The cover is the outer skin of a hinged, heated instrument lid, and users press on it with up to 60 N to shut it. Take the hinge axis as datum, distances forward and up, lid shut. The body's ledge lies 17 mm below, and its sides are 283 mm apart there. The body's rear is 16.5 behind the axis; from the ledge's front, 210 forward, a wall of the body rises ahead of the lid and leans 28 degrees forward. A fixed hinge knuckle, 114 mm wide and 16 mm in radius, surrounds the axis and should stop the lid at about 92 degrees. A steel carrier, which takes the lid's working loads, screws on from below at x ±78, 32 and 156 forward, 19 up. An inner panel takes eight screws at 6 up: x ±127 and ±53.5 at 194 forward, ±126 at 55, ±39.5 at 27. A 24 mm rotating neck comes through at 114 forward, under a knob brim 78 mm wide whose underside is 36.6 up. Fingers must reach under an 82 mm wide paddle, whose rear edge is 201 forward and 29 up. 1,500 a year.

This is a visible, double-curved skin, so I mould it in PC-ABS V0 with 2.8 mm walls. The steel carrier takes the pressing force; the cover has to stand the hand, at the open stop too, and keep its shape.

Twelve bosses, 7 mm across with 2.85 mm pilots, take 3.5 mm tapping screws from below, so no screw shows on top.

The neck passes through a 25.2 mm hole, 0.6 mm clear all round. Round it a shallow seat lets the knob's brim lie 0.6 mm above its floor, which hides the hole. The seat leaves 1.8 mm of wall under the knob.

At the front, a dent 84 mm wide has its floor 10 mm below the paddle's rear edge, enough for fingertips. Its rear side rises at a slope back to the crown.

The rear wall is cut away round the knuckle up to 16.8 mm above the hinge axis. That edge meets the knuckle at 92 degrees and is the open stop, without another part. A push of 60 N at the open lid's free edge, 230 mm from the axis, bears on the stop at a lever of 16.2 mm: 60 x 230 / 16.2 = 850 N. Over 114 x 2.8 mm that is only 2.7 MPa, but it pulls with nearly 600 N at each of the two rear carrier screws, so the first mouldings must be tried under this push. Along the sides the lower edge clears the body's ledge by 0.5 mm; the rear wall ends 3 mm below the hinge axis, so that it can swing past the ledge.

The part in CadQuery (millimetres):

```python
"""Lid cover, drawn shut. The hinge axis runs along x at y = 156, z = 194; forward is -y and up is +z."""

import math
import cadquery as cq


def sin(a): return math.sin(math.radians(a))


def cos(a): return math.cos(math.radians(a))


def tan(a): return math.tan(math.radians(a))


def both(*spots): return [(s * x, y) for x, y in spots for s in (1, -1)]


WALL = 2.8
DRAFT = 0.6
SHUT_OFF = 3
HALF, FRONT, REAR, LEDGE = 141.5, -193.5, 172.5, 177
NOSE_TURN, CORNER_R, CORNER_TURN, FLANK_R = 10.5, 22, 62, 310
SIDE_DRAFT, REAR_DRAFT, EDGE_R = 2.2, 0.55, 6
SKIRT, TOP, REAR_R = 16, 240, (20, 56)
PEAK_Y = -76.5
PEAK_Z = 219.5
BACK_SLOPE = 28
BACK_R = 10
MID = 42
HINGE_Y = 156
HINGE_Z = 194
KNUCKLE_R = 16
KNUCKLE_HALF = 57
OPEN_MOST = 92
CROWN = ((-84, 217, 217), (-60, 221.5, 223.3), (-30, 223.7, 227.8), (10, 224.5, 230.4), (60, 224.5, 231), (120, 224, 230), (180, 222, 227))
PANEL = 194.5
LOBE_R = 16.5
LID_GAP = 0.5
PANEL_SCREWS = both((127, -38), (53.5, -38), (126, 101), (39.5, 129))
CUP_TOP = PANEL + 5.5
SCOOP_HALF, SCOOP = 42, ((-55, 213), (-32, 213), (-13, 230))
CARRIER_TOP = 224
BRIM = 213
CARRIER_SCREWS = both((78, 0), (78, 124))
NECK_D = 24
KNOB_Z = 230.6
KNOB_BRIM = 78


def back_y(z):
    """The y at which the body's wall ahead of the lid stands at height z; it slopes down to the ledge."""
    return PEAK_Y + (PEAK_Z - z) * tan(BACK_SLOPE)


def post(x, y, d, z0, z1, draft=DRAFT):
    """A boss or hole, d across at z0 and wider by its draft at z1."""
    h = z1 - z0
    return cq.Solid.makeCone(d / 2, d / 2 + h * tan(draft), h, cq.Vector(x, y, z0), cq.Vector(0, 0, 1))


def slab(w, l, r, z0, z1, draft, at=(0, 0)):
    """A rounded block, w x l at z0 and wider by its draft at z1."""
    more = abs(z1 - z0) * tan(draft)
    near = cq.Sketch().rect(w, l).vertices().fillet(r)
    far = cq.Sketch().rect(w + 2 * more, l + 2 * more).vertices().fillet(r + more)
    return (
        cq.Workplane("XY", origin=(*at, z0))
        .placeSketch(near, far.moved(cq.Location(cq.Vector(0, 0, z1 - z0))))
        .loft(ruled=True)
    )


def across(points, half=200):
    """A side outline drawn across the body."""
    return cq.Workplane("YZ", origin=(-half, 0, 0)).polyline(points).close().extrude(2 * half)


def plan(z, front, half, flank_r, turn, rear, rear_r, grow=0):
    """The body from above: bowed nose, round corner, flank, straight side, rear corner."""
    nose_r = (half - CORNER_R * (sin(turn) - sin(NOSE_TURN)) - flank_r * (1 - sin(turn))) / sin(NOSE_TURN)

    def along(centre, r, a):
        return centre[0] + r * sin(a), centre[1] - r * cos(a)

    nose = (0, front + nose_r)
    corner = along(nose, nose_r - CORNER_R, NOSE_TURN)
    flank = along(corner, CORNER_R - flank_r, turn)
    end = (half + grow - rear_r, rear - rear_r)
    right = [
        along(nose, nose_r + grow, NOSE_TURN),
        along(corner, CORNER_R + grow, (NOSE_TURN + turn) / 2),
        along(corner, CORNER_R + grow, turn),
        along(flank, flank_r + grow, (turn + 90) / 2),
        along(flank, flank_r + grow, 90),
        along(end, rear_r, 90),
        along(end, rear_r, 135),
        along(end, rear_r, 180),
    ]
    left = [(-x, y) for x, y in reversed(right)]
    return (
        cq.Workplane("XY", origin=(0, 0, z))
        .moveTo(*right[0])
        .threePointArc(right[1], right[2])
        .threePointArc(right[3], right[4])
        .lineTo(*right[5])
        .threePointArc(right[6], right[7])
        .lineTo(*left[0])
        .threePointArc(left[1], left[2])
        .lineTo(*left[3])
        .threePointArc(left[4], left[5])
        .threePointArc(left[6], left[7])
        .threePointArc((0, front - grow), right[0])
        .wire()
        .val()
    )


def sides(inset):
    """The outer walls, which run on from the body into the lid."""
    outlines = [
        plan(z, FRONT, HALF, FLANK_R, CORNER_TURN, REAR + (LEDGE - z) * tan(REAR_DRAFT) - inset, r - inset, (LEDGE - z) * tan(SIDE_DRAFT) - inset)
        for z, r in zip((SKIRT - 4, TOP), REAR_R)
    ]
    return cq.Workplane(obj=cq.Solid.makeLoft(outlines, True))


def before_lid(more):
    """All that lies ahead of the lid's front and below its skirt."""
    low, ahead = LEDGE + LID_GAP + more, (LID_GAP + more) / cos(BACK_SLOPE)
    r = HINGE_Z - low
    return (
        cq.Workplane("YZ", origin=(-200, 0, 0))
        .moveTo(HINGE_Y + r * sin(42), HINGE_Z - r * cos(42))
        .threePointArc((HINGE_Y + r * sin(21), HINGE_Z - r * cos(21)), (HINGE_Y, low))
        .lineTo(back_y(low) + ahead, low)
        .lineTo(back_y(260) + ahead, 260)
        .lineTo(-260, 260)
        .lineTo(-260, 0)
        .lineTo(260, 0)
        .lineTo(260, HINGE_Z - 3 + more)
        .lineTo(HINGE_Y + 13 - more, HINGE_Z - 3 + more)
        .close()
        .extrude(400)
        .edges(cq.selectors.NearestToPointSelector((0, back_y(low) + ahead, low)))
        .fillet(BACK_R - LID_GAP - more)
    )


def scoop(more):
    """The dent in which fingers reach under the paddle."""
    (y0, z0), (y1, z1), (y2, z2) = SCOOP
    back = more * math.tan(math.atan2(z2 - z1, y2 - y1) / 2)
    return (
        across([(y0 - 40, z0 - more), (y1 + back, z1 - more), (2 * y2 - y1 + back, 2 * z2 - z1 - more), (y0 - 40, 2 * z2 - z1)])
        .edges(cq.selectors.NearestToPointSelector((0, y1 + back, z1 - more)))
        .fillet(10 + more)
        .intersect(slab(2 * (SCOOP_HALF + more) - 0.6, 300, 1, z0 - 5, 260, 1))
    )


def cover_body(inset):
    sections = []
    for y, side, middle in CROWN:
        edge = middle + (side - middle - 0.1) * 1.2 - inset
        sections.append(
            cq.Workplane("XZ", origin=(0, y, 0))
            .moveTo(-150, edge)
            .threePointArc((0, middle - inset), (150, edge))
            .lineTo(150, 170)
            .lineTo(-150, 170)
            .close()
            .val()
        )
    crown = cq.Workplane(obj=cq.Solid.makeLoft(sections))
    return (
        sides(inset)
        .intersect(crown)
        .faces(">Z")
        .edges("not <Y")
        .fillet(EDGE_R - inset)
        .cut(scoop(inset))
    )


def paddle_opening(more):
    y, z = SCOOP[0]
    return across([(y - 65, PANEL), *[(y + more + (z - h) * tan(SHUT_OFF), h) for h in (PANEL, z + 5.5 + more)], (y - 65, z + 5.5 + more)], SCOOP_HALF + 4 + more)


STOP_Z = HINGE_Z + (KNUCKLE_R + 0.2 - (LOBE_R - 0.3) * cos(OPEN_MOST)) / sin(OPEN_MOST)


def make_lid_cover():
    bosses = [(x, y, CUP_TOP) for x, y in PANEL_SCREWS] + [(x, y, BRIM) for x, y in CARRIER_SCREWS]
    inside = cq.Workplane(
        obj=cq.Compound.makeCompound([post(x, y, 7, z, TOP) for x, y, z in bosses])
    ).intersect(cover_body(WALL - 1))
    pilots = cq.Workplane(
        obj=cq.Compound.makeCompound([post(x, y, 2.85, z - 1, TOP, -DRAFT) for x, y, z in bosses])
    ).intersect(cover_body(WALL - 0.6))
    neck = cq.Workplane("XY", origin=(0, MID, CARRIER_TOP)).circle(NECK_D / 2 + 0.6).extrude(20)
    return (
        cover_body(0)
        .cut(cover_body(WALL))
        .union(inside)
        .cut(pilots)
        .cut(before_lid(0))
        .cut(paddle_opening(0))
        .cut(slab(2 * KNUCKLE_HALF + 0.6, 20, 1, STOP_Z, LEDGE, SHUT_OFF, (0, REAR)))  # its edge is the open stop
        .cut(neck)
        .cut(post(0, MID, KNOB_BRIM + 1.6, KNOB_Z - 0.6, TOP, 5))  # the knob's brim lies in a shallow seat
    )


result = make_lid_cover()
```
